A 0.3 mm thread under 18 N holds a satellite's antenna door shut, and this piece turns it through 122 degrees on a circuit board. The thread comes down from a resistor 4.3 mm away, whose top is 3.45 mm above the board; it must pass the piece no higher than 1.6 mm, so that it presses on the resistor, with its centre 1.65 mm from the piece's axis. It leads on to a 3 mm bolt head, 2.4 mm above the board and 4 mm from the axis along the thread, which must be stopped after 1.5 mm if the thread pulls harder than the bolt's spring and draws it toward the piece. The board has a 1.8 mm hole on the axis, a lid lies 5.8 mm above the board, and eight pieces are needed a year.

The thread has to be turned and also held down, so I make a waist with a brim above it. The waist is 3 mm in diameter, which puts the thread's centre at 1.65 mm, and 1.6 mm high. The brim above keeps the thread from climbing toward the resistor.

The brim is 5 mm in diameter. Its edge is then 1.5 mm from the bolt head and serves as the stop, with no extra piece. Its lower edge has a 0.5 mm radius, because the thread comes down steeply there and a sharp corner could cut it.

The turn pulls sideways with 2 x 18 x sin 61° = 31 N, only about 1.5 mm above the board. One M1.6 screw from below holds that, in a thread through the whole 3 mm height. Brass turns and taps cleanly at this size, with waist, brim and thread in one chucking. It is gold-plated afterwards.

The part in build123d (millimetres):

```python
"""Thread post. The thread turns round its waist, and its brim holds the thread down on the resistors."""

import math
from build123d import *

WAIST_D = 3
WAIST_H = 1.6
WAIST_R = 0.3
BRIM_D = 5
BRIM_R = 0.5
BRIM_TOP = 3


def span(x0, x1, y0, y1, **how):
    """A rectangle between two x and two y, in the open sketch."""
    with Locations(((x0 + x1) / 2, (y0 + y1) / 2)):
        return Rectangle(abs(x1 - x0), abs(y1 - y0), **how)


def near(shapes, *points):
    """Those corners of a sketch that lie at the given points."""
    return [v for v in shapes if any(math.dist((v.X, v.Y), p) < 0.01 for p in points)]


with BuildPart() as part:
    with BuildSketch(Plane.XZ) as half:
        span(0, WAIST_D / 2, 0, BRIM_TOP)
        span(0, BRIM_D / 2, WAIST_H, BRIM_TOP)
        fillet(near(half.vertices(), (WAIST_D / 2, WAIST_H)), WAIST_R)
        fillet(near(half.vertices(), (BRIM_D / 2, WAIST_H)), BRIM_R)
    revolve(axis=Axis.Z)
    Hole(1.6 / 2)  # M1.6

result = part.part
```
